A 150 g toy hand lies on a table or stands on its wrist edge. This piece holds it upright.

Datum: the wrist edge, on the palm plane, at the stand's middle.
- The hand's base is 11 mm thick at the edge. Its 1.5 mm end wall has open room behind it on the palm side.
- Two ribs, level with the palm plane, lie 15.2 mm to each side and run 17 mm up from the edge.
- On the back, two 7.2 mm bosses stand 10.5 mm up from the edge, 6.9 mm toward the thumb and 10 mm toward the little finger.
- A drum turns behind the hand, its axis 10.5 mm below the edge and 57 mm back. It sweeps a 32.5 mm radius and must clear the table by 5 mm.
- The hand leans 3° toward its palm, so that its fingers fall back.
- A child clips it on and off, one way round only. Shops want to fix it down.
- 100,000 a year.

The drum sets the height. With the wrist edge 49 mm up and leaning 3°, the drum's axis is 41.5 mm above the table and its sweep clears by 9 mm.

ABS, injection moulded in one piece, gives a hollow column that the core can run up, with walls of 1.8 and 2.4 mm. The hand's edge stands on the side walls. Two 16 mm cheeks bear on the palm ribs. On the back only a 9.2 mm wide tongue rises 12 mm, between the bosses. Turned round, the tall cheeks meet the bosses, so the hand cannot seat.

A hook about 8 mm wide, freed by two slits, snaps a 0.6 mm barb over the end wall. The plate is 61 mm wide and 2.5 mm thick and reaches back under the weight. It has four 3 mm screw holes. It is small, so the toy needs a steadying hand when it is pushed.

The part in CadQuery (millimetres):

```python
"""Stand. Built along its column, so the plate lies at a slant.
The brief's datum is at (0, 0, 49); z runs up the hand, +y toward its palm and +x toward its little finger."""

from math import cos, radians, sin, tan
import cadquery as cq

WALL, DRAFT, RIB_DRAFT = 1.5, 1, 0.6
DECK = 11
TERMINALS = [(-4.4, 10.5), (12.5, 10.5)]
DRUM_X = 2.5
WRIST, PLATE_THICK, PLATE_HALF, PLATE_Y, PLATE_CORNER, PLATE_NECK = 49, 2.5, 30.5, (22.5, 48), (6.5, 4.7), 4
LEAN = 3  # toward the palm, so that the fingers fall back by their weight
UP = cq.Vector(0, -sin(radians(LEAN)), cos(radians(LEAN)))
FLOOR = cq.Plane(cq.Vector(0, 0, WRIST) - UP * WRIST, cq.Vector(1, 0, 0), UP)
COLUMN_HALF, COLUMN_WALLS, CHEEK, STAND_TONGUE, PALM_CHEEK = 15.7, (1.8, 2.4), 5, 12, 16  # column and socket
HOOK_WIDTH, HOOK_LENGTH, BARB = 8, 17, 0.6
BARB_WIDTH, BARB_Z = HOOK_WIDTH - 1, WRIST + WALL + 0.15


def inset(span, by):
    return span[0] + by, span[1] - by


def about(middle, size):
    return middle - size / 2, middle + size / 2


def block(x, y, z, draft=0):
    """A block from z[0], where it has its full size, to z[1] with draft."""
    solid = (
        cq.Workplane("XY", origin=(sum(x) / 2, sum(y) / 2, 0))
        .rect(x[1] - x[0], y[1] - y[0])
        .extrude(abs(z[1] - z[0]), taper=draft)
    )
    return (solid if z[1] > z[0] else solid.mirror("XY")).translate((0, 0, z[0]))


def column(walls, foot):
    """The stand's column from its foot up, or with no walls the room in it. Above the wrist its cheeks close on the base's thickness."""
    (side, face), slope = walls, tan(radians(RIB_DRAFT))
    x = about(0, 2 * (COLUMN_HALF + side))
    y = (-DECK - STAND_TONGUE * slope - face, PALM_CHEEK * slope + face)
    by = (foot - WRIST) * tan(radians(DRAFT))
    lower = block(inset(x, by), inset(y, by), (foot, WRIST), DRAFT)
    return lower.union(block(x, y, (WRIST, WRIST + PALM_CHEEK), RIB_DRAFT))


(back, front), (dx, dy) = PLATE_Y, PLATE_CORNER
half = [(PLATE_HALF - dx, -front), (PLATE_HALF, dy - front), (PLATE_HALF, -back - dy), (PLATE_HALF - dx, -back), (COLUMN_HALF + 3.5, -back), (COLUMN_HALF + 3.5, PLATE_NECK)]
outline = cq.Sketch().polygon(half + [(-x, y) for x, y in half[::-1]] + half[:1]).vertices().fillet(1)
stand = (
    cq.Workplane("XY", origin=(0, FLOOR.origin.y, -3))
    .placeSketch(outline)
    .extrude(7, taper=DRAFT)
    .intersect(cq.Workplane(FLOOR).box(200, 200, PLATE_THICK, centered=(True, True, False)))
    .faces(cq.selectors.DirectionSelector(UP))
    .edges()
    .chamfer(0.3)
)
stand = stand.cut(
    cq.Workplane("XY", origin=(0, FLOOR.origin.y - (back + front) / 2, -3))
    .rarray(2 * PLATE_HALF - 8.5, 13, 2, 2)
    .circle(1.5)
    .extrude(7)
)
stand = stand.union(column(COLUMN_WALLS, 1)).cut(column((0, 0), -2))

# The base's wrist edge stands on the side walls, in a socket: two tall cheeks on the ribs of its palm side, and a tongue on its deck.
# Only the tongue passes between the terminal bosses, so the stand does not seat back to front.
top, tongue = WRIST + PALM_CHEEK, sum(x for x, _ in TERMINALS) / 2 - DRUM_X
for side in (-1, 1):
    stand = stand.cut(block(sorted((side * (COLUMN_HALF - 0.4), side * 25)), (-20, 0.5), (top, WRIST), RIB_DRAFT))
stand = stand.cut(block((-25, 25), (-20, -DECK / 2), (WRIST + STAND_TONGUE, top)))
for x in ((-25, tongue - 4.6), (tongue + 4.6, 25)):
    stand = stand.cut(block(x, (-20, -DECK / 2), (WRIST + STAND_TONGUE, WRIST + CHEEK), DRAFT))
stand = stand.cut(block((-25, 25), (-DECK / 2, 0.5), (top, top - 1), 30))
stand = stand.cut(block((-25, 25), (-DECK - 0.5, -DECK / 2), (WRIST + STAND_TONGUE, WRIST + STAND_TONGUE - 1), 30))

# The hook snaps over the base's rear wall; a fingernail lifts it with 5 N
stand = stand.cut(block(about(0, HOOK_WIDTH + 2), (-1, 5), (WRIST + CHEEK, top)))
for side in (-1, 1):
    stand = stand.cut(block(about(side * (HOOK_WIDTH / 2 + 1.1), 2.4), (-1, 5), (top, WRIST - HOOK_LENGTH), RIB_DRAFT))
barb = (
    cq.Workplane("YZ")
    .polyline([(0.5, BARB_Z), (-BARB, BARB_Z), (-BARB, BARB_Z + 0.8), (0.5, WRIST + CHEEK - 0.3)])
    .close()
    .extrude(BARB_WIDTH / 2, both=True)
)

result = stand.union(barb)
```
